- Cross-beam that carries both rear wheels of a small four-wheeled vehicle and swings about a lengthwise pin, so that all wheels stay on the mat over 2 mm steps.
- Datum: the pin's axis. The pin is 4 mm thick and fixed at both ends in a bridge.
- Bridge: its legs stand 25.4 mm apart along the pin and must hold the beam fore and aft. Its flat ceiling lies 4.42 mm above the axis, reaches 12 mm to each side, and should stop the swing at 2° each way.
- Wheel blocks: one hangs on each side, 25 mm long, with its flat seat 4 mm below the axis. Each has two M3 threads, 19 mm apart lengthwise, 23.5 mm out.
- Wheels: their middles are 40 mm out, their inner faces 31 mm.
- Load: 6 N a wheel.
- Surroundings: dew.
- One to a vehicle, 150 a year.

A plain piece of flat bar does this job. It is 6061, 25 x 8 mm, sawn to 60 mm and drilled, so it needs no milling.

The 25 mm width leaves 0.2 mm at each leg of the bridge, which keeps the beam from sliding along its pin. The 60 mm length ends 1 mm short of each wheel.

With the pin's hole in mid-thickness, the top lies 4 mm above the axis, 0.42 mm under the ceiling. At the ceiling's edge, 12 mm out, that gap closes at 2°. A 2 mm step under one wheel needs 2/80, or 1.4°, so the beam follows it before it stops.

The pivot hole is 4.05 mm, free on the 4 mm pin, with 2 mm of metal above and below. Bending there is 6 N x 40 mm on 232 mm³, about 1 MPa. Four 3.4 mm holes take the wheel blocks' screws from above.

CAD program (build123d, mm):

```python
"""Rocker."""

from build123d import *

M3_CLEAR = 3.4
SIDES = [(i, j) for i in (-1, 1) for j in (-1, 1)]
MOTOR_Y = 34
AXLE_W = 25
AXLE_BACK = -17
AXLE_FACE = -4
AXLE_PITCH = 19
AXLE_MID = (AXLE_BACK + AXLE_FACE) / 2
AXLE_HOLES = [(i * AXLE_PITCH / 2, j * (MOTOR_Y + AXLE_MID)) for i, j in SIDES]
ROCKER_L = 2 * (MOTOR_Y + AXLE_FACE)
ROCKER_T = 8
PIVOT_HOLE = 4.05

with BuildPart() as rocker:
    Box(AXLE_W, ROCKER_L, ROCKER_T)
    with Locations(*AXLE_HOLES):
        Hole(M3_CLEAR / 2)
    with Locations(Plane.YZ):
        Hole(PIVOT_HOLE / 2)

result = rocker.part
```
